- Drive wheel body of a robotic mower. Datum: inner edge of the rim, z = 0, z outward.
- Tread: an elastomer tyre is moulded on later and must bond. It is 33 mm wide from z = 0 and 200 mm across its cleats, and needs 7.5 mm of radius.
- Drive: steel hexagon, 19 mm across flats, z = 11 to 22.5. The 10 mm shaft ends at z = 26, where a 15 mm washer is tightened against it.
- Fixed bearing hub, 28 mm across, up to z = 10.
- Snap-on cap, on a flat face at z = 26: its edge lies 2 mm inside an outline with corners (-44, ±13), (18, ±47), (58, ±38), (76, 0) mm, rounded by 10, 30, 12 and 70 mm. Two hooks, 8 mm wide, at (22.5, ±43.3) catch at z = 14.
- Room: out to z = 40.
- Load: 88 N radially, 4.5 N m.
- Sun, wet grass.
- 60,000 a year.

Polypropylene is cheap, stands wet grass and bonds to the tyre. One injection moulding makes rim, dish and hub, with the gate hidden under the tyre.

The tyre's 7.5 mm sets the rim at 185 mm, and the rim is 35 mm wide. The web is 3.5 mm thick, just the space between the hexagon's end and the washer. The screw therefore clamps washer to shaft and leaves the plastic without preload that would creep.

The hub's hexagonal socket starts at z = 12, 2 mm clear of the fixed bearing hub. At 4.5 N m its faces see about 8 MPa.

Six ribs run from hub to rim and six more from a ring at mid-radius, so the rim is held every 30 degrees without crowding the hub. All open inward and draw with the mould. The hooks pass through two slots and catch under short ribs that end at z = 14. Fine radial ribs, 1 mm high, mark the dish outside the cap.

The part in build123d (millimetres):

```python
"""Wheel."""

import math
from build123d import *

DRAFT = 1
SLOPE = math.tan(math.radians(DRAFT))
WHEEL_W = 35
WHEEL_X = 162
WHEEL_WALL, SPOKES, SPOKE_Z = 3.5, 12, 5
RIM_R = 92.5
DISH_Z = 26
WHEEL_RIBS = 72
SHIELD = [(-44, -13, 10), (18, -47, 30), (58, -38, 12), (76, 0, 70), (58, 38, 12), (18, 47, 30), (-44, 13, 10)]
HOOK_X = 22.5
HOOK_Y = 43.3
HOOK_W = 8
HOOK_CATCH = 14
PAD_X = 141
BEARING_HUB_H = 31
SHAFT_D = 10
FLAT_FROM = BEARING_HUB_H + 1
SHAFT_END = WHEEL_X - PAD_X + DISH_Z
DRIVER_AF = 19
DRIVER_L = SHAFT_END - WHEEL_WALL - FLAT_FROM


def inset(points, by):
    """The same points moved to the left of their line."""
    ways = [(Vector(b) - Vector(a)).normalized() for a, b in zip(points, points[1:])]
    out = []
    for p, a, b in zip(points, ways[:1] + ways, ways + ways[-1:]):
        mitre = (a + b) / (1 + a.dot(b))
        out.append((p[0] - mitre.Y * by, p[1] + mitre.X * by))
    return out


def rib(a, b, root, tips, t=1.8, draft=0.6):
    """A rib from a to b, t thick at its tip; tips: the level of its tip, or one level for each end."""
    tips = tips if isinstance(tips, tuple) else (tips, tips)
    a, b = Vector(*a), Vector(*b)
    across, lean = (b - a).normalized().cross(Vector(0, 0, 1)), draft * SLOPE
    wide = t / 2 + lean * max(abs(z - root) for z in tips)
    ends = []
    for p, q, z in ((a, b, tips[0]), (b, a, tips[1])):
        back = lean * abs(z - root)
        foot, top = p + Vector(0, 0, root), p + (q - p).normalized() * back + Vector(0, 0, z)
        ends.append(Wire.make_polygon([foot + across * wide, top + across * (wide - back), top - across * (wide - back), foot - across * wide]))
    return Solid.make_loft(ends, ruled=True)


def grown(corners, by):
    """A closed outline with corners (x, y, radius), anticlockwise, moved outward."""
    points = [c[:2] for c in corners]
    moved, out = inset([points[-1], *points, points[0]], -by)[1:-1], []
    for a, b, c, p in zip(corners[-1:] + corners, corners, corners[1:] + corners[:1], moved):
        convex = (b[0] - a[0]) * (c[1] - b[1]) > (b[1] - a[1]) * (c[0] - b[0])
        out.append((*p, max(b[2] + (by if convex else -by), 0.4) if b[2] else 0))
    return out


def outline(corners, by=0.0):
    corners = grown(corners, by)
    with BuildSketch(mode=Mode.PRIVATE) as sketch:
        with BuildLine():
            FilletPolyline(*[c[:2] for c in corners], radius=[c[2] for c in corners], close=True)
        make_face()
    face = sketch.face()
    return face if face.normal_at().Z > 0 else -face


def drafted(corners, root, tip, by=0.0, angle=DRAFT):
    """The outline drawn from the level root to the level tip, toward which it narrows."""
    less = abs(tip - root) * math.tan(math.radians(angle))
    if not angle:
        return Solid.extrude(Pos(0, 0, root) * outline(corners, by), (0, 0, tip - root))
    return Solid.make_loft([(Pos(0, 0, z) * outline(corners, g)).outer_wire() for z, g in ((root, by), (tip, by - less))], ruled=True)


def oblong(width, length, radius, x=0.0, y=0.0):
    return [(x + a * width / 2, y + b * length / 2, radius) for a, b in ((1, -1), (1, 1), (-1, 1), (-1, -1))]


def hexagon(flats, x=0.0, y=0.0):
    return [(x + u, y + v, 0) for u, v in around(flats / math.sqrt(3), 6)]


def around(radius, count, start=0.0):
    return [(radius * math.cos(math.radians(start + 360 * k / count)), radius * math.sin(math.radians(start + 360 * k / count))) for k in range(count)]


def turned(*corners):
    """A body of revolution about z from its section: corners (r, z), or (r, z, radius)."""
    with BuildPart(mode=Mode.PRIVATE) as body:
        with BuildSketch(Plane.XZ):
            with BuildLine():
                FilletPolyline(*[c[:2] for c in corners], radius=[c[2] if len(c) > 2 else 0 for c in corners], close=True)
            make_face()
        revolve(axis=Axis.Z)
    return body.part


web, lip, centre = DISH_Z - WHEEL_WALL, WHEEL_W - WHEEL_WALL, SHAFT_D / 2 + 0.15
with BuildPart() as wheel:
    add(turned((centre, web), (74.2, web), (81.2, lip), (RIM_R - 4.3, lip, 1), (RIM_R - 3.5, 0), (RIM_R, 0), (RIM_R - 0.5, WHEEL_W, 1.5), (79.5, WHEEL_W, 2), (72.5, DISH_Z, 2), (centre, DISH_Z)))
    hub = web - DRIVER_L + 1
    add(drafted(hexagon(DRIVER_AF + 7), web, hub, angle=0.6))
    dish = turned((0, web + 1), (73.7, web + 1), (81.2, lip + 1.6), (0, lip + 1.6))
    add([rib(a, b, lip + 1, (tip, SPOKE_Z + 1), 2.2) - dish for r, start, tip in ((11.5, 15, hub + 1), (57, 45, SPOKE_Z + 1)) for a, b in zip(around(r, SPOKES // 2, start), around(RIM_R - 2, SPOKES // 2, start))])
    add(turned((55.7, web), (56, SPOKE_Z), (58.2, SPOKE_Z), (58.5, web)))
    add([rib((HOOK_X - 5, side * (HOOK_Y + 1.3)), (HOOK_X + 5, side * (HOOK_Y + 1.3)), web + 1, HOOK_CATCH, 2) for side in (1, -1)])  # the cap's hooks catch under these
    add([drafted(hexagon(DRIVER_AF + 0.3), hub, web, angle=0.55), drafted(hexagon(DRIVER_AF + 0.3), hub, hub + 1, 0.8, 45)], mode=Mode.SUBTRACT)
    shield = outline(SHIELD, 2)
    fine = [(a, b) for a, b in zip(around(50, WHEEL_RIBS, 2.5), around(70, WHEEL_RIBS, 2.5)) if not (shield.is_inside(a) or shield.is_inside(b))]
    add([rib(a, b, DISH_Z - 0.5, DISH_Z + 1, 1.4) for a, b in fine])
    add([drafted(oblong(HOOK_W + 0.6, 4, 0, HOOK_X, side * (HOOK_Y - 1.8)), web, DISH_Z, angle=0.6) for side in (1, -1)], mode=Mode.SUBTRACT)

result = wheel.part
```
